Ten a year are needed to close the right front corner of a lift's mast against leaves and drip, while a slider runs up and down inside. Seen from the front, with the lift screw's axis and the mast's foot as datum, the mast has a flat seat 20 mm to the right, from 2 mm in front of the axis to 8 mm behind. Behind that seat the mast's flank steps out to 21 mm. Eight M3 threads lie in the seat, 3 mm behind the axis, every 150 mm from 17 to 1,067 mm up. The slider's flank passes 14.5 mm to the right and comes out through the front, where a fixed strip's face lies 25 mm ahead of the axis. The mast is 1,132 mm long between two end blocks. Only knocks from hands and stems load the part.

A long angle is enough: a side wall on the mast's seat and a narrow lip across the front. An extruded profile would need a die for ten lengths a year, so the part is laser-cut from 5052 sheet and folded once, a grade that bends without cracking.

At 1 mm the sheet fills the step in the mast and ends flush with its flank. The fold has a 1 mm inside radius and stiffens the free front edge over the whole length. The lip stops 15.3 mm from the centre, which leaves 0.8 mm beside the slider. Its face lies level with the fixed strip.

The cover is 1,131 mm long, 0.5 mm short at each end, so it drops in between the blocks without filing. At the seam behind, 0.4 mm is left open. Eight 3.4 mm holes match the mast's threads, and the cover comes off from the side without disturbing the slider.

The part in build123d (millimetres):

```python
"""Right mast cover."""

from math import radians, tan
from typing import NamedTuple
from build123d import *

UP, DOWN, RIGHT, LEFT, REAR, FRONT = (Vector(v) for v in ((0, 0, 1), (0, 0, -1), (1, 0, 0), (-1, 0, 0), (0, 1, 0), (0, -1, 0)))
PITCH = {3: 0.5, 4: 0.7, 5: 0.8, 6: 1, 8: 1.25, 16: 1.5}
CLEARANCE = {3: 3.4, 4: 4.5, 5: 5.5, 6: 6.6, 8: 9}
COUNTERSINK = {3: 6.8, 4: 9.1, 5: 11.3}  # for ISO 10642 heads
MAST_W = 42
MAST_FRONT = -25
MAST_FOOT = 645
MAST_TOP = 1789
TOP_CAP = 12
MAST_LENGTH = MAST_TOP - TOP_CAP - MAST_FOOT
COVER_WALL = 1
COVER_SEAM = 8
OPENING = 30
COVER_SCREW_Y, COVER_SCREW_TOP, COVER_SCREW_PITCH, COVER_SCREWS = 3, 1712, 150, 8


class Bore(NamedTuple):
    """A machined hole: where it starts, the way out of the piece there, and its size."""

    at: tuple
    out: Vector
    d: float
    depth: float
    kind: str = "drill"  # drill, tap, ream or flat
    blind: bool = False
    seat: tuple = None  # a counterbore's diameter and depth
    sink: float = 0  # a countersink's diameter

    @property
    def core(self):
        return round(round((self.d - PITCH[self.d]) * 20 + 0.01) / 20, 2) if self.kind == "tap" else self.d

    @property
    def drilled(self):
        return self.depth + (3 * PITCH[self.d] if self.kind == "tap" and self.blind else 0)


def clear(at, out, screw, depth, seat=None, sunk=False):
    return Bore(at, out, CLEARANCE[screw], depth, seat=seat, sink=COUNTERSINK[screw] * sunk if sunk else 0)


def drill(holes):
    """Cuts the holes from the part that is being built."""
    for hole in holes:
        r, mouth = hole.core / 2, Plane(hole.at, z_dir=-Vector(hole.out))
        start, ahead = mouth.offset(-0.5), 0.5
        tools = [Solid.make_cylinder(r, hole.drilled + ahead + 0.3 * (not hole.blind), start)]
        if hole.blind and hole.kind != "flat":
            tools.append(Solid.make_cone(r, 0, r / tan(radians(59)), mouth.offset(hole.drilled)))
        if hole.kind == "tap":
            tools.append(Solid.make_cylinder(hole.d / 2, hole.depth + ahead + 0.3 * (not hole.blind), start))
        if hole.seat:
            tools.append(Solid.make_cylinder(hole.seat[0] / 2, hole.seat[1] + ahead, start))
        if hole.sink:
            tools.append(Solid.make_cone(hole.sink / 2, r, hole.sink / 2 - r, mouth))
        for tool in tools:
            add(tool, mode=Mode.SUBTRACT)


def outline(corners, plane=Plane.XY):
    """A polygon; a third number at a corner rounds it (positive) or chamfers it (negative)."""
    with BuildSketch(plane) as sketch:
        Polygon(*[c[:2] for c in corners], align=None)
        for x, y, edge in (c for c in corners if len(c) == 3):
            corner = sketch.vertices().sort_by_distance((x, y, 0))[0]
            fillet(corner, edge) if edge > 0 else chamfer(corner, -edge)
    return sketch.sketch


COVER_SCREW_Z = [COVER_SCREW_TOP - k * COVER_SCREW_PITCH - MAST_FOOT for k in range(COVER_SCREWS)]
COVER_EDGE = COVER_SEAM - 0.4
COVER_LIP = OPENING / 2 + 0.3


def mast_cover_section(side):
    inner, lip = MAST_W / 2 - COVER_WALL, MAST_FRONT + COVER_WALL
    corners = [(inner, COVER_EDGE), (MAST_W / 2, COVER_EDGE), (MAST_W / 2, MAST_FRONT, 2 * COVER_WALL), (COVER_LIP, MAST_FRONT), (COVER_LIP, lip), (inner, lip, COVER_WALL)]
    return [(side * c[0], *c[1:]) for c in corners]


def mast_cover_holes(side):
    return [clear((side * MAST_W / 2, COVER_SCREW_Y, z), RIGHT * side, 3, COVER_WALL) for z in COVER_SCREW_Z]


COVER_SPAN = (0.5, MAST_LENGTH - 0.5)

with BuildPart() as cover:
    extrude(outline(mast_cover_section(1), Plane.XY.offset(COVER_SPAN[0])), COVER_SPAN[1] - COVER_SPAN[0], dir=UP)
    drill(mast_cover_holes(1))

result = cover.part
```
